- An electrical cabinet with two doors needs a closed frame behind the door seals: one upright at each side and one in the middle, 90 a year.
- Datum: the cabinet's front plane and its vertical centre line.
- The cabinet is 1016 mm wide and 500 mm high. Its top and bottom folds each reach 25 mm into the opening.
- The doors' foam seals are 12 mm wide. At the middle they press 11 to 23 mm either side of the centre line; at the outside, 9 to 21 mm in from the cabinet's side.
- Each door's lock has a 22 mm barrel, 50 mm from the centre line, which passes through the front plane. Its cam reaches to 15 mm from the centre line and pulls from 2 mm behind the front plane.
- Load: the squeeze of the foam, from 25 to 18 mm, which the cams hold at mid-height. Damp workshop air.

The middle position sets the width. The upright must back both seals, out to 23 mm from the centre line, and give each cam something to pull on, yet clear the lock barrels, which begin at 39 mm. At 60 mm wide its edges are at 30 mm. That covers the seals by 7 mm, gives each cam a 15 mm lap and leaves 9 mm to the barrels.

The outer positions need only 21 mm of cover. They take the same piece, so all three are one part.

The length is 450 mm, which fills the opening between the top and bottom folds. The cam's position fixes the thickness at 2 mm, the same as a sheet-metal shell, so the seal meets one flat face all round. It is a plain rectangle of DC01 with a rib of the same sheet on its back, both laser-cut, with their edges broken. Short welds, staggered on the rib's two sides, keep the seals' face flat. It is welded in and powder-coated with the cabinet.

The rib is there for the middle upright, where a plain strip would be too weak. Even soft foam, taken at 5 kPa, pushes each door out with 0.005 x 12 x 1890 = 113 N, and the cam holds about 60 N of it. Less what the foam presses back on the upright, the two cams pull it forward with some 90 N at mid-height. With both ends held fast, the strip (I = 40 mm⁴) would bow 90 x 450³ / (192 x 210,000 x 40) = 5 mm towards the doors, out of the foam's 7 mm squeeze. The rib stands on edge on the strip's centre line, 20 mm deep and 440 mm long. Strip and rib together have I = 5,000 mm⁴. Even with ends that are free to turn, they bow only 90 x 450³ / (48 x 210,000 x 5,000) = 0.16 mm, and foam five times as stiff would still bow them less than 1 mm. The rib clears the turning cams by 13 mm. It stops 5 mm short of the top and bottom folds, so the upright goes in from the front and its ends can be welded. No cam pulls the outer uprights; they carry the rib only to stay the same part.

CAD program (CadQuery, mm):

```python
"""Cabinet upright."""

import cadquery as cq

EDGE_BREAK = 0.3  # on the cut edges of sheet that a hand meets
SKIN = 2

CABINET_H = 500
RETURN = 25
UPRIGHT_W = 60
UPRIGHT_RIB_D, UPRIGHT_RIB_GAP = 20, 5  # depth behind the strip, and what it stops short of each end
edge = EDGE_BREAK

# Stands on edge between the two cams and takes their pull; welded on in short, staggered runs
rib = (
    cq.Workplane("XY", origin=(0, SKIN, CABINET_H / 2))
    .box(SKIN, UPRIGHT_RIB_D, CABINET_H - 2 * (RETURN + UPRIGHT_RIB_GAP), centered=(True, False, True))
    .edges("|Y or |Z")
    .chamfer(edge)
)

part = (
    cq.Workplane("XY", origin=(0, 0, CABINET_H / 2))
    .box(UPRIGHT_W, SKIN, CABINET_H - 2 * RETURN, centered=(True, False, True))
    .edges("|X or |Z")
    .chamfer(edge)
    .union(rib)
)

result = part
```
